On each side of a prosthetic knee, at its axis, the plastic shell has a round seat: 35.3 mm across, 1.5 mm deep, with a flat floor. In that floor, 12.5 mm from the centre, sits a shell screw whose head lies 0.5 mm below the surface.

Design the cover for this seat. It hides the screw, yet a dealer must be able to take it off and put it back. It is the most visible spot on the leg and gets knocked against furniture, rained on and rubbed by trousers. It may stand at most 1 mm above the seat's rim. Two per leg make 800 a year.

A metal disc keeps its looks under knocks, and at 800 a year it comes straight off a bar: faced, bevelled and parted off in 6061, notched on a mill, then anodised black. No mould is needed.

At 35 mm across it leaves 0.15 mm all round in the seat, a thin even line that only a notch at the bottom breaks. It is 2.2 mm thick, so on tape of 0.1 mm its face stands 0.8 mm above the rim. Over a 0.2 mm chamfer at the back, the edge is straight for only 1 mm and then slopes inward over 2.5 mm. The corner therefore lies 0.2 mm below the rim, where cloth can't catch it.

The back is flat. The screw head is sunk, so the disc needs no pocket for it, and all but the relief behind the notch is free for adhesive tape. No fastener shows.

The dealer couldn't get a plain disc off: it is too stiff to peel, and no tool that could lift it enters a gap of 0.15 mm. So there is a notch at the bottom of its edge, opposite the screw, 5 mm wide and 1.5 mm deep, right through, and from there a relief in the back, 4 mm wide, 1 mm high and 2 mm further in. The notch cuts into the slope, where its upper edge would stand up to 0.4 mm above the rim and catch cloth; a bevel of 45 degrees round the whole notch starts 0.1 mm below the rim, and cloth slides over it. All three are milled before anodising, and notch and relief are kept free of tape, so that a small screwdriver reaches under the disc and peels it off. New tape puts it back.

The model, in CadQuery:

```python
"""Side cap."""

import cadquery as cq

CAP_D = 35
CAP_T = 2.2
NOTCH, NOTCH_R = (5, 1.5), 1  # width and depth; a screwdriver enters here to peel the disc off its tape
NOTCH_BEVEL_Z = 1.3  # from here up the notch leans out at 45 degrees; on 0.1 of tape this is 0.1 below the seat's rim
RELIEF = (4, 3.5, 1)  # in the back, for the blade: width, depth from the edge, height


def notch(width, depth, grow=0.0):
    """The outline of a cut into the bottom of the disc's edge."""
    half, end, corner = width / 2 + grow, depth + grow - CAP_D / 2, NOTCH_R + grow
    return (
        cq.Workplane("XY", origin=(0, 0, 0))
        .moveTo(half, -CAP_D)
        .lineTo(half, end - corner)
        .tangentArcPoint((half - corner, end), relative=False)
        .lineTo(corner - half, end)
        .tangentArcPoint((-half, end - corner), relative=False)
        .lineTo(-half, -CAP_D)
        .close()
    )


r = CAP_D / 2
cap = (
    cq.Workplane("XZ")
    .polyline([(0, 0), (r - 0.2, 0), (r, 0.2), (r, CAP_T - 1), (r - 2.5, CAP_T), (0, CAP_T)])
    .close()
    .revolve(360, (0, 0), (0, 1))
    .cut(notch(*NOTCH).extrude(CAP_T, both=True))
    .cut(notch(*RELIEF[:2]).extrude(RELIEF[2], both=True))
)
bevel = [notch(*NOTCH, more).val().translate(cq.Vector(0, 0, NOTCH_BEVEL_Z + more)) for more in (0, 1)]
cap = cap.cut(cq.Workplane(obj=cq.Solid.makeLoft(bevel, True)))

result = cap
```
